- Holds a high-voltage resistor clear of an earthed metal floor.
- Datum: the floor, and the axis of one M3 screw that comes up through it and stands 5 mm proud.
- Resistor: a potted cylinder 8 mm across and 22 mm long, lying 18 mm above the floor, centred over the screw. It is bonded with silicone and gives off about 1 W.
- Voltage: 6 kV for moments at switch-on, 1.6 kV in use.
- A plug 5 mm across, already on the resistor's lead, has to pass through first.
- To one side a cover's foot stands 7.5 mm from the screw's axis; to the other a glass tube, 12 mm away.
- Dry air, about 50 °C inside the housing.
- Quantity: 200 a year.

An insulating block does the whole job. GPO-3, a glass-filled polyester laminate, stands the voltage and the warmth, takes silicone and can be milled and tapped, so no mould is needed.

The block is 13 mm wide, 8 mm thick and 24.5 mm high. At that width it clears the cover's foot by 1 mm. The 8.3 mm bore leaves 0.15 mm round the resistor for silicone and lets the 5 mm plug through. Wall above and beside the bore is 2.35 mm.

The M3 thread enters from below, 7 mm deep, and its drill stops at 8.5 mm. That leaves 5.3 mm of solid laminate up to the bore, so the earthed screw never comes near the resistor.

CAD program (FreeCAD, mm):

```python
"""Ballast holder."""

import FreeCAD as App
import Part
from FreeCAD import Vector

PITCH = {2.5: 0.45, 3: 0.5, 4: 0.7, 5: 0.8, 8: 1.25, 9.525: 1.5875, 10: 1.5}
TAP_DEPTH = 7
CORNER = 1
HEAD_Z = 27
ROUND = 6
TOP_LEDGE = 1
CREASE = ROUND + TOP_LEDGE
FLOOR_Z = HEAD_Z + CREASE
BALLAST_AT = (-80, -17.5, 52)
BALLAST_HOLE = 8.3
HOLDER_T, HOLDER_W, HOLDER_H = 8, 13, 24.5


def holes(shape, places, way, d, depth):
    """Flat-bottomed holes that start at the places and go that way."""
    return shape.cut([Part.makeCylinder(d / 2, depth, p, way) for p in places])


def tapped(shape, places, way, d, depth=TAP_DEPTH):
    """Blind threads, drilled three pitches deeper."""
    shape = holes(shape, places, way, d, depth)
    return holes(shape, places, way, d - PITCH[d], depth + 3 * PITCH[d])


UP = Vector(0, 0, 1)
FRONT = Vector(1, 0, 0)

part = Part.makeBox(HOLDER_T, HOLDER_W, HOLDER_H, Vector(-HOLDER_T / 2, -HOLDER_W / 2, 0))
part = part.makeFillet(CORNER, [e for e in part.Edges if e.BoundBox.XLength > HOLDER_T / 2])
part = holes(part, [Vector(-HOLDER_T / 2, 0, BALLAST_AT[2] - FLOOR_Z)], FRONT, BALLAST_HOLE, HOLDER_T)
part = tapped(part, [Vector(0, 0, 0)], UP, 3)

result = part
Part.show(result)
```
